The barrel is the pressure tube of a 32 mm air cylinder and joins its two end caps. We need 10,000 a year.

- The cap seams are 142 mm apart; the caps are 45 mm square there.
- A piston with a two-way seal runs in a 32 H9 bore. The seal measures about 32.7 mm before it enters.
- Each cap has a 31.9 mm spigot that enters 8 mm; its O-ring lies 3.5 to 5.5 mm from the seam.
- Four M6 x 1 screws per end, on a 32.5 mm square, reach 13 mm past the seam. Each pulls about 4.2 kN.
- Proof pressure is 1.5 MPa.
- Magnetic switches must sit on both sides, two a side, without widening the cylinder. They are 5 mm wide to drop in or 6.1 mm to slide in from the end, and sense a magnet in the piston.
- The air is dry and filtered; the cylinder should be light.

Switch slots, screw channels and bore all run the full length, so one extrusion gives the whole section. Aluminium 6063-T6 lets the switch sense the magnet through the wall.

The four channels are extruded at 5 mm, the core size for M6, and need only a countersink and tapping, 15 mm deep. That leaves 2 mm beyond the screw's end.

Each slot is 5.2 mm wide at its mouth and 6.4 mm inside, so both kinds of switch fit. Two closed voids, above and below the bore, save about 50 g. They leave a 1.7 mm wall, which sees 1.5 x 16 / 1.7 = 14 MPa at proof.

A lead-in opens each end to 33 mm over 1.5 mm, so the 32.7 mm seal enters without being cut. It ends before the O-ring's place. The bore is honed and hard-anodised for wear.

The model, in build123d:

```python
"""Barrel."""

from build123d import *

BORE = 32
STROKE = 100
OVER_CAPS = 94 + STROKE
SQUARE = 45
SCREW_SQUARE = 32.5
HALF = SQUARE / 2
SCREW_AT = SCREW_SQUARE / 2
LOBE_R = HALF - SCREW_AT
BREAK = 0.3
SCREW_THREAD = 6
SCREW_CORE = 5
CAP_L = 26
BARREL_L = OVER_CAPS - 2 * CAP_L
SEAM = BARREL_L / 2
BAND_W = 20.6
FLUTE_W, FLUTE_DEPTH, FLUTE_FLANK = 5, 1.8, 1.3
RIB_W = 9
SLOT_W, SLOT_FLOOR = 5.2, 17.7  # for T-slot reed switches, 5 wide to drop in or 6.1 to slide in
SLOT_UNDERCUT, SLOT_LIP = 0.6, 1.3
SLOT_EDGE = RIB_W / 2 + SLOT_W
LIP_W, LIP_DROP = 1.8, 0.3
NOTCH_W, NOTCH_DEPTH = 3.4, 1.6
PROFILE_R = 0.4
VOID_W, VOID_WALL, VOID_R = 18, 1.7, 1
BARREL_LEAD, BARREL_LEAD_L = 0.5, 1.5
BARREL_THREAD_L = 15


def section(points, plane=Plane.XY):
    """Half section through (diameter, z) points, to be revolved about the plane's normal."""
    with BuildSketch(Plane(plane.origin, x_dir=plane.x_dir, z_dir=-plane.y_dir)) as half:
        with BuildLine():
            Polyline([(d / 2, z) for d, z in points], close=True)
        make_face()
    return half.sketch


def barrel_section(bore=BORE):
    """The extruded profile: corner lobes, a band on top and bottom, two switch slots a side."""
    band, rib, lip = BAND_W / 2, RIB_W / 2, SLOT_EDGE + LIP_W
    floor, under = HALF - FLUTE_DEPTH, HALF - SLOT_LIP - LIP_DROP
    with BuildSketch() as profile:
        with BuildLine():
            Polyline(
                (0, HALF), (band, HALF), (band + FLUTE_FLANK, floor), (band + FLUTE_W - FLUTE_FLANK, floor),
                (band + FLUTE_W, HALF), (SCREW_AT, HALF))
            RadiusArc((SCREW_AT, HALF), (HALF, SCREW_AT), LOBE_R)
            Polyline(
                (HALF, SCREW_AT), (HALF, lip + NOTCH_W), (HALF - NOTCH_DEPTH, lip + NOTCH_DEPTH),
                (HALF - NOTCH_DEPTH, lip + PROFILE_R), (HALF - LIP_DROP, lip), (HALF - LIP_DROP, SLOT_EDGE),
                (under, SLOT_EDGE), (under - SLOT_UNDERCUT, SLOT_EDGE + SLOT_UNDERCUT),
                (SLOT_FLOOR, SLOT_EDGE + SLOT_UNDERCUT), (SLOT_FLOOR, rib - SLOT_UNDERCUT),
                (under - SLOT_UNDERCUT, rib - SLOT_UNDERCUT), (under, rib), (HALF, rib), (HALF, 0), (0, 0), (0, HALF))
        make_face()
        fillet([v for v in profile.vertices() if min(v.X, v.Y) > 0 and SCREW_AT not in (round(v.X, 2), round(v.Y, 2))], PROFILE_R)
        mirror(about=Plane.YZ)
        mirror(about=Plane.XZ)
        with BuildSketch(mode=Mode.SUBTRACT) as voids:
            Rectangle(VOID_W, SQUARE - 2 * VOID_WALL)
            Circle(BORE / 2 + VOID_WALL, mode=Mode.SUBTRACT)
            fillet(voids.vertices(), VOID_R)
        Circle(bore / 2, mode=Mode.SUBTRACT)
        with GridLocations(SCREW_SQUARE, SCREW_SQUARE, 2, 2):
            Circle(SCREW_CORE / 2, mode=Mode.SUBTRACT)
    return profile.sketch


with BuildPart() as barrel:
    extrude(barrel_section(), amount=SEAM, both=True)
    for end in (Plane.XY.offset(SEAM), (-Plane.XY).offset(SEAM)):
        revolve(section([(0, 0), (BORE + 2 * BARREL_LEAD, 0), (BORE, -BARREL_LEAD_L), (0, -BARREL_LEAD_L)], end), Axis.Z, mode=Mode.SUBTRACT)
        with Locations(end), GridLocations(SCREW_SQUARE, SCREW_SQUARE, 2, 2):
            CounterSinkHole(SCREW_THREAD / 2, SCREW_THREAD / 2 + BREAK, BARREL_THREAD_L, 90)

result = barrel.part
```
